This is the last piece of a welding robot's wrist: tools are screwed to it, and the torch cable runs through it. Take the twist bearing's lower face as datum. The inner ring, which turns with your part, has a 35 mm bore, is 59 mm across and 15 mm thick, and has eight M4 threads on a 45 mm circle, cut right through. From above, a spindle's spigot fills 5 mm of its bore, and the spindle's screws reach 7 mm into four of the threads. The outer ring stands still just outside it, flush. The tool side takes ISO 9409-1-50-4-M6 tools that centre in its recess: four M6 on 50 mm, a 31.5 H7 recess and a 6 mm dowel. A 21 mm cable and a 5 mm lead pass through the middle. A mastering gauge puts a 4 mm pin radially into the rim, 12 mm from the datum and, seen from the tool, 15° clockwise from the dowel. The bend axis may load the joint with 70 N m at peak. Keep it short, since length adds to that axis's load. Spatter falls on it. 100 a year.

Two screw patterns have to share one small disc: eight M4 on 45 mm and four M6 on 50 mm. I turn the M6 by 22.5° from the M4, which leaves 2.6 mm of wall between an M6 thread and an M4 counterbore. Threads that see many tool changes and walls that thin call for steel, so it is C45, turned from bar, with the holes cut on the mill and zinc plated.

A spigot of 34.98 mm centres it in the bearing. The seat is 58 mm across, inside the turning ring, and the 80 mm disc starts 5 mm away, so nothing touches the outer ring.

The M6 holes need 16 mm with their drill points, so 20 mm is about as short as it gets. The M4 heads sink into counterbores and grip 9 mm, so the screws are 16 mm long: they reach 7 mm into the ring and stop 1 mm short of the spindle's. Longer ones would jam against those and leave the flange loose. At 70 N m the most loaded one sees 4 × 70 / (8 × 0.045) = 780 N. The bore is 27 mm.

The part in build123d (millimetres):

```python
"""Tool flange. ISO 9409-1-50-4-M6, bored for the torch cable; z points to the tool."""

import math
from collections import namedtuple
from build123d import *

Ring = namedtuple("Ring", "u v r")  # a circle that an outline runs round; r is negative where the outline is hollow
CUT = Mode.SUBTRACT
AXES = {"x": Vector(1, 0, 0), "y": Vector(0, 1, 0), "z": Vector(0, 0, 1)}
PITCH = {3: 0.5, 4: 0.7, 5: 0.8, 6: 1, 8: 1.25, 10: 1.5, 12: 1.75, 16: 2, 20: 2.5}  # ISO metric coarse
CLEAR = {3: 3.4, 4: 4.5, 5: 5.5, 6: 6.6, 8: 9, 10: 11, 12: 13.5, 16: 17.5, 20: 22}  # ISO 273 medium
TAP_DRILL = {3: 2.5, 4: 3.3, 5: 4.2, 6: 5, 8: 6.8, 10: 8.5, 12: 10.2, 16: 14, 20: 17.5}
CENTRE = [(0, 0)]


def across(axis, at):
    """The plane square to an axis. Its coordinates are y, z across x; x, z across y; x, y across z."""
    return {"x": Plane.YZ.offset(at), "y": Plane.XZ.offset(-at), "z": Plane.XY.offset(at)}[axis]


def point(axis, at, spot):
    return across(axis, at).from_local_coords(spot)


def polar(r, angle, centre=(0, 0)):
    return centre[0] + r * math.cos(math.radians(angle)), centre[1] + r * math.sin(math.radians(angle))


def circle_of(d, count, first=0, centre=(0, 0)):
    return [polar(d / 2, first + k * 360 / count, centre) for k in range(count)]


def moved(spots, to, angle=0):
    return [tuple(Vector(*to) + Vector(*s).rotate(Axis.Z, angle))[:2] for s in spots]


def tangents(marks):
    """The straight runs of a closed outline that goes anticlockwise past corners and round Rings."""
    runs = []
    for a, b in zip(marks, marks[1:] + marks[:1]):
        ra, rb = (m.r if isinstance(m, Ring) else 0 for m in (a, b))
        span = Vector(b[0] - a[0], b[1] - a[1])
        heading = math.atan2(span.Y, span.X) + math.asin((ra - rb) / span.length)
        out = Vector(math.sin(heading), -math.cos(heading))
        runs.append([Vector(*a[:2]) + out * ra, Vector(*b[:2]) + out * rb])
    return runs


def outline(marks):
    """A face inside corners (u, v), rounded corners (u, v, r) and Rings."""
    runs, edges = tangents(marks), []
    ways = [(b - a).normalized() for a, b in runs]
    for k, mark in enumerate(marks):
        if not isinstance(mark, Ring) and len(mark) > 2 and mark[2]:
            back = mark[2] * math.tan(math.radians(ways[k - 1].get_angle(ways[k])) / 2)
            runs[k - 1][1] -= ways[k - 1] * back
            runs[k][0] += ways[k] * back
    for k, (start, end) in enumerate(runs):
        if (start - runs[k - 1][1]).length > 1e-6:
            edges.append(Edge.make_tangent_arc(runs[k - 1][1], ways[k - 1], start))
        if (end - start).length > 1e-6:
            edges.append(Edge.make_line(start, end))
    return Face(Wire(edges))


def rods(axis, a, b, d, spots=CENTRE, mode=Mode.ADD):
    with BuildSketch(across(axis, a)) as sketch:
        with Locations(*spots):
            Circle(d / 2)
    extrude(sketch.sketch, amount=abs(b - a), dir=AXES[axis] * math.copysign(1, b - a), mode=mode)


def holes(axis, a, b, d, spots=CENTRE):
    rods(axis, a, b, d, spots, CUT)


def turned(axis, profile, spots=CENTRE, mode=Mode.ADD):
    """Revolves a profile of (diameter, place along the axis[, corner radius]) about the axis through each spot."""
    planes = [Plane(point(axis, 0, spot), x_dir=across(axis, 0).x_dir, z_dir=across(axis, 0).x_dir.cross(AXES[axis])) for spot in spots]
    half = outline([(d / 2, *rest) for d, *rest in profile])
    add([Solid.revolve(plane * half, 360, Axis(plane.origin, AXES[axis])) for plane in planes], mode=mode)


def tapped(axis, mouth, end, size, spots=CENTRE):
    """Blind threads from mouth to end, drilled three pitches deeper."""
    way = math.copysign(1, end - mouth)
    floor, drill = end + way * 3 * PITCH[size], TAP_DRILL[size]
    turned(axis, [(0, mouth), (size, mouth), (size, end), (drill, end), (drill, floor), (0, floor + way * 0.18 * drill)], spots, CUT)


def drilled(axis, mouth, end, d, spots=CENTRE):
    """Blind holes that have their full diameter to end."""
    turned(axis, [(0, mouth), (d, mouth), (d, end), (0, end + math.copysign(0.3 * d, end - mouth))], spots, CUT)


GAUGE_D = 4
GAUGE_DEPTH = 5
Gauge = namedtuple("Gauge", "axis mouth way spot")
TWIST_BEARING = (35, 95, 15)  # crossed roller ring RU66
TWIST_INNER_SCREWS = circle_of(45, 8)
TOOL_BORE = 27
TOOL_D, TOOL_T, TOOL_RECESS, TOOL_TURN = 80, 20, 31.5, 15
TOOL_SCREWS, TOOL_DOWEL = circle_of(50, 4, TOOL_TURN + 45), [polar(25, TOOL_TURN)]
TWIST_TURN = TOOL_TURN + 22.5  # of the bearing's inner ring


def gauge_holes(*gauges):
    for axis, mouth, way, spot in gauges:
        drilled(axis, mouth - way, mouth + way * GAUGE_DEPTH, GAUGE_D, [spot])


SPIGOT = (TWIST_BEARING[0] - 0.02, 5)  # in the twist bearing: diameter, length
SPINDLE_GRIP = 9
TOOL_FLANGE = [(TOOL_BORE + 2, -SPIGOT[1]), (SPIGOT[0] - 1, -SPIGOT[1]), (SPIGOT[0], 0.5 - SPIGOT[1]), (SPIGOT[0], 0), (58, 0), (58, 5), (TOOL_D - 1, 5), (TOOL_D, 5.5), (TOOL_D, TOOL_T - 1), (TOOL_D - 2, TOOL_T),
               (TOOL_RECESS + 1, TOOL_T), (TOOL_RECESS, TOOL_T - 0.5), (TOOL_RECESS, TOOL_T - 6), (TOOL_BORE, TOOL_T - 6), (TOOL_BORE, 2 - SPIGOT[1])]
TOOL_FLANGE_SCREWS, TOOL_THREAD, TOOL_DOWEL_DEPTH = moved(TWIST_INNER_SCREWS, (0, 0), TWIST_TURN), 12, 8
TOOL_GAUGE = Gauge("x", TOOL_D / 2, -1, (0, 12))


def dowel_hole(mouth, end, d, spots):
    """Reamed from mouth to end, and drilled a little deeper."""
    way = math.copysign(1, end - mouth)
    turned("z", [(0, mouth), (d, mouth), (d, end), (d - 0.3, end), (d - 0.3, end + way * 1.5), (0, end + way * 2.5)], spots, CUT)


with BuildPart() as disc:
    turned("z", TOOL_FLANGE)
    holes("z", 0, TOOL_T, CLEAR[4], TOOL_FLANGE_SCREWS)
    holes("z", SPINDLE_GRIP, TOOL_T, 8, TOOL_FLANGE_SCREWS)
    tapped("z", TOOL_T, TOOL_T - TOOL_THREAD, 6, TOOL_SCREWS)
    dowel_hole(TOOL_T, TOOL_T - TOOL_DOWEL_DEPTH, 6, TOOL_DOWEL)
    gauge_holes(TOOL_GAUGE)

result = disc.part
```
